Fixed to the right side of a toy rover's body, this bracket carries one end of the rear axle and one end of the gear shaft above it. Taking the body's upper peg as datum, the lower peg is 3.3 mm aft and 21.3 mm down, the gear shaft (4.25 mm journal) 6.9 aft and 29.3 down, and the axle (4.75 mm journal) 10.8 aft and 44.8 down; both pegs are 3 mm thick and 6 mm long. Measured outward from the body's side, the gears on both shafts end at -5.0 mm, the gear shaft at 1.7 mm and the 35 mm wheel begins at 12.5 mm, while the body leaves a 7.5 mm opening round the gear shaft. The wheel brings 10 N upward and up to 15 N along the floor, the gear teeth push with 37 N, and 100,000 brackets are needed each year.

Both shafts sit in one moulding, so the tool sets their 16 mm gear spacing and the child's assembly can't change it. The two pegs are 21.6 mm apart and keep the bracket from turning.

Each bearing boss reaches 4.5 mm inside the body's side and stops 0.5 mm from the gears. This supports the shafts close to the tooth load. The gear shaft's tube is about 6.7 mm across, to pass the 7.5 mm opening. The axle boss runs out to 12.2 mm, 0.3 mm short of the wheel, with a 6 mm long bearing at the outer end and four ribs steadying the axle further in.

The part is ABS, which grips the pegs well, injection moulded. It is hollow from the body's side with walls of mostly 1.2 mm, so the core pulls straight out and the outside is closed but for the axle's hole and two 2 mm holes.

The model, in CadQuery:

```python
"""Right rear bracket. X runs aft, Y up and Z inward, toward the body; the origin is the drum's middle, on the body's side, 5.8 mm aft of the upper peg and 8.3 mm below it. It is drawn as the left bracket, with Z outward, and mirrored at the end."""

import math
import cadquery as cq

WALL = 1.2
DRAFT = 1.0
RIB_DRAFT, BOSS_DRAFT = 0.6, 0.85
GRIP, PEG_PLAY = 0.06, 0.08  # what is rebuilt grips on broad lands, which spring back; the wall behind them takes side loads
RIB_ROOT = 0.35
LEAD_IN = 0.3
PEG_D = 3.0  # the kit's building peg
SEAT = 2.9  # the length of a shaft's bore that has no draft
SOCKET_BOSS_D = 5.6
BODY_Z = 50
SIDE_X = 24.5
WHEEL_D = 35
AXLE_H = WHEEL_D / 2 - BODY_Z
REAR_AXLE = cq.Vector(35, AXLE_H)
REAR_WHEEL_X = 37
AXLE_D, TRANSFER_D = 5, 4.5  # the shafts' bores
END_FLOAT = 0.3
DRUM = cq.Vector(30, 4)
DRUM_SECTION = [(0, 0), (10, 0), (9.85, 8.6), (7.8, 10.6), (7.1, 10.6), (7, 11.7), (4.9, 11.7), (4.6, 8.7), (0, 8.7)]
DRUM_ROOM = [(0, 0), (8.8, 0), (8.65, 8.1), (7.3, 9.4), (6, 9.4), (5.8, 7.5), (0, 7.5)]
DRUM_BLOCK, DRUM_BLOCK_W = [(-9.2, 3), (-1, 9), (-3.5, 12.4), (-8, 12.4), (-9.6, 10)], 8
BARREL, BARREL_D, BARREL_W, BARREL_RECESS_D = cq.Vector(-2.5, -13), 10.6, 12, 7.8
DIMPLE_D, BARREL_RECESS = 2, 1.2
BARREL_FLOOR = BARREL_W - BARREL_RECESS - WALL
BRACKET_PEGS, BRACKET_PEG_L = [cq.Vector(-5.8, 8.3), BARREL], 6
BEARING_BOSS_D, BEARING_BOSS_W, BEARING_CAP_D = 12, 10.3, 7
HOCK, HOCK_D, HOCK_W = cq.Vector(10, -16.5), 9, 8.4
LINK, LINK_W = [(-3.4, -23), (-0.2, -36.5), (10.2, -36.5), (13.6, -17), (4, -13.5)], 7
AXLE_BOSS_D, AXLE_BOSS_Z, AXLE_BEARING_L = 13, (-4.5, REAR_WHEEL_X - SIDE_X - END_FLOAT), 6
TRANSFER_TUBE_D, TRANSFER_BORE_Z = 6.7, (AXLE_BOSS_Z[0], 2)  # the transfer shaft's bearings reach in to its gears
COARSE = 1.0
AXLE_TEETH = 14
TRANSFER_TEETH = 18


def beside(centre, module, teeth, mate, angle):
    """The axis of a gear that meshes with the one at centre."""
    reach, turn = module * (teeth + mate) / 2, math.radians(angle)
    return centre + cq.Vector(reach * math.cos(turn), reach * math.sin(turn))


TRANSFER = beside(REAR_AXLE, COARSE, AXLE_TEETH, TRANSFER_TEETH, 104)


def outline(points):
    return cq.Sketch().polygon([*points, points[0]])


def disc(d, at=cq.Vector(0, 0)):
    return cq.Sketch().push([at]).circle(d / 2)


def inset(points, by):
    """The counterclockwise polygon with every edge moved inward."""
    corners = [cq.Vector(*p) for p in points]
    normals = [cq.Vector(0, 0, 1).cross(b - a).normalized() for a, b in zip(corners, corners[1:] + corners[:1])]
    moved = [p + (n + m) * (by / (1 + n.dot(m))) for p, n, m in zip(corners, normals[-1:] + normals, normals)]
    return [(p.x, p.y) for p in moved]


def slope(length, draft=RIB_DRAFT):
    return abs(length) * math.tan(math.radians(draft))


def rise(sketch, z0, z1, draft=DRAFT):
    """Extrudes a sketch from z0 to z1, narrowing by the draft."""
    return cq.Workplane("XY", origin=(0, 0, z0)).placeSketch(sketch).extrude(z1 - z0, taper=draft)


def turned(section, at=cq.Vector(0, 0), angle=0):
    """Revolves (radius, height) points about the Z axis through at, starting at the angle."""
    solid = cq.Workplane("XZ").polyline(section).close().revolve(360, (0, 0, 0), (0, 1, 0))
    return solid.rotate((0, 0, 0), (0, 0, 1), angle).translate(at)


def hole_ribs(bracket, at, depth, d, width):
    """Adds three ribs, flat lands of that width, from a hole's mouth at Z 0 down to the depth."""
    rows = [(LEAD_IN, RIB_ROOT - 0.1), *[(z, -GRIP / 2 - slope(z)) for z in (3 * LEAD_IN, depth)]]
    sections = []
    for z, x in rows:
        root = width / 2 + (RIB_ROOT - x) * 0.8
        corners = [(x, width / 2), (x, -width / 2), (RIB_ROOT, -root), (RIB_ROOT, root)]
        sections.append(cq.Wire.makePolygon([cq.Vector(d / 2 + u, v, z) for u, v in corners], close=True))
    rib = cq.Workplane(obj=cq.Solid.makeLoft(sections, True))
    for angle in (90, 210, 330):
        bracket = bracket.union(rib.rotate((0, 0, 0), (0, 0, 1), angle).translate(at))
    return bracket


def socket(bracket, at, deep, d=PEG_D, length=BRACKET_PEG_L):
    """Cuts a peg's hole: a chamfered mouth at Z 0, a seat with three lands between which its wall can spring, and in a deep boss a narrower core."""
    seat = deep if deep < length + 1 else length + 0.2
    foot = (d + PEG_PLAY) / 2 - slope(seat)
    r = foot + slope(seat, BOSS_DRAFT)
    section = [(0, 0), (r + 0.2, 0), (r, LEAD_IN - 0.05), (foot, seat)]
    if seat < deep:
        section += [(d / 2 - 0.2, seat), (d / 2 - 0.2 - slope(deep - seat, 2), deep)]
    section.append((0, deep))
    return hole_ribs(bracket.cut(turned(section, at, 90)), at, seat, d, 0.6 * d)


def bore(at, z0, z1, d, seat=SEAT):
    """A shaft's hole: a chamfered mouth at z0, then draft down to a parallel seat that ends at z1."""
    throat = z0 + LEAD_IN
    r = d / 2 + slope(z1 - seat - throat, BOSS_DRAFT)
    return turned([(0, z0), (r + 0.2, z0), (r, throat), (d / 2, z1 - seat), (d / 2, z1), (0, z1)], at)


def bar(a, b, width):
    """A rectangle of that width from a to b."""
    across = cq.Vector(0, 0, 1).cross((b - a).normalized()) * (width / 2)
    return outline([(p.x, p.y) for p in (a + across, a - across, b - across, b + across)])


def bearing_of(at, to):
    """The angle at which to lies, seen from at."""
    way = to - at
    return math.degrees(math.atan2(way.y, way.x))


def boss(at, d, tip, root, web):
    """A boss of d at its tip, whose web runs toward the place web."""
    return turned([(0, tip), (d / 2, tip), (d / 2 + slope(root - tip), root), (0, root)], at, bearing_of(at, web))


def drum_room():
    """The drum's hollow, round the boss of its peg."""
    return turned(DRUM_ROOM).cut(rise(disc(SOCKET_BOSS_D, BRACKET_PEGS[0]), max(z for _, z in DRUM_ROOM), 0, RIB_DRAFT))


def make_left_bracket():
    shaft, axle, (inner, outer) = TRANSFER - DRUM, REAR_AXLE - DRUM, AXLE_BOSS_Z
    cups = [(BARREL, BARREL_D, BARREL_W, BARREL_RECESS + WALL), (shaft, BEARING_BOSS_D, BEARING_BOSS_W, WALL), (HOCK, HOCK_D, HOCK_W, 2.2)]  # centre, diameter, width, end wall
    bracket = (
        turned(DRUM_SECTION)
        .union(rise(outline(DRUM_BLOCK), 0, DRUM_BLOCK_W))
        .union(rise(outline(LINK), 0, LINK_W))
    )
    for at, d, width, _ in cups:
        bracket = bracket.union(rise(disc(d, at), 0, width))
    bracket = (
        bracket.union(rise(disc(BEARING_CAP_D, shaft), BEARING_BOSS_W, BEARING_BOSS_W + 0.8, 20))
        .cut(rise(disc(BARREL_RECESS_D, BARREL), BARREL_W, BARREL_W - BARREL_RECESS, 5))
        .cut(rise(disc(HOCK_D - 2 * WALL, HOCK), HOCK_W, HOCK_W - 0.8, 5))
    )

    # Cored from the body's side, with a tube for each peg and shaft
    link_room = outline(inset(LINK, WALL)).push([axle]).circle(AXLE_BOSS_D / 2 + 0.1, mode="s").clean()
    bracket = bracket.cut(drum_room()).cut(rise(link_room, 0, LINK_W - WALL))
    for at, d, width, end in cups:
        room = disc(d - 2 * WALL, at).push([(0, 0)]).circle(DRUM_SECTION[1][0], mode="s").clean()
        bracket = bracket.cut(rise(room, 0, width - end))
    bracket = (
        bracket.cut(rise(bar(shaft, BARREL, 5.2), 0, BEARING_BOSS_W - WALL - 0.3))
        .union(rise(disc(AXLE_BOSS_D, axle), 0, inner))
        .union(rise(disc(AXLE_BOSS_D, axle), 0, outer))
        .cut(rise(disc(AXLE_BOSS_D - 2 * WALL, axle), inner, outer - WALL, RIB_DRAFT))
        .union(rise(disc(AXLE_D + 2 * WALL, axle), outer - WALL, outer - AXLE_BEARING_L))
    )

    # Four ribs steady the axle beside its pinion, and webs tie the transfer shaft's tube and the lower peg's boss to the walls
    for reach in (cq.Vector((AXLE_BOSS_D - WALL) / 2, 0), cq.Vector(0, (AXLE_BOSS_D - WALL) / 2)):
        bracket = bracket.union(rise(bar(axle - reach, axle + reach, WALL), outer - WALL, inner, RIB_DRAFT))
    bracket = bracket.cut(bore(axle, inner, outer, AXLE_D))
    for to in (BARREL, shaft - cq.Vector((BEARING_BOSS_D - WALL) / 2, 0)):
        bracket = bracket.union(rise(bar(shaft, to, WALL), BEARING_BOSS_W - WALL / 2, 0, RIB_DRAFT))
    drum_wall = BARREL.normalized() * (DRUM_SECTION[1][0] - WALL / 2)
    bracket = (
        bracket.union(rise(bar(BARREL, drum_wall, 2.5 * WALL), BARREL_FLOOR + WALL / 2, 0, RIB_DRAFT))
        .union(boss(shaft, TRANSFER_TUBE_D - 2 * slope(TRANSFER_BORE_Z[0]), TRANSFER_BORE_Z[0], BEARING_BOSS_W - WALL, BARREL))
        .cut(bore(shaft, *TRANSFER_BORE_Z, TRANSFER_D))
        .cut(rise(disc(TRANSFER_D - 0.8, shaft), TRANSFER_BORE_Z[1], BEARING_BOSS_W - WALL))
        .union(boss(BARREL, SOCKET_BOSS_D - 0.4, 0, BARREL_FLOOR + WALL / 2, shaft))
    )
    for at, deep in zip(BRACKET_PEGS, (DRUM_BLOCK_W - WALL, BARREL_FLOOR)):
        bracket = socket(bracket, at, deep)
    return (
        bracket.cut(rise(disc(DIMPLE_D, BARREL), BARREL_W, BARREL_FLOOR))
        .cut(rise(disc(DIMPLE_D), DRUM_SECTION[-1][1], DRUM_ROOM[-1][1]))
    )


result = make_left_bracket().mirror("XY")
```
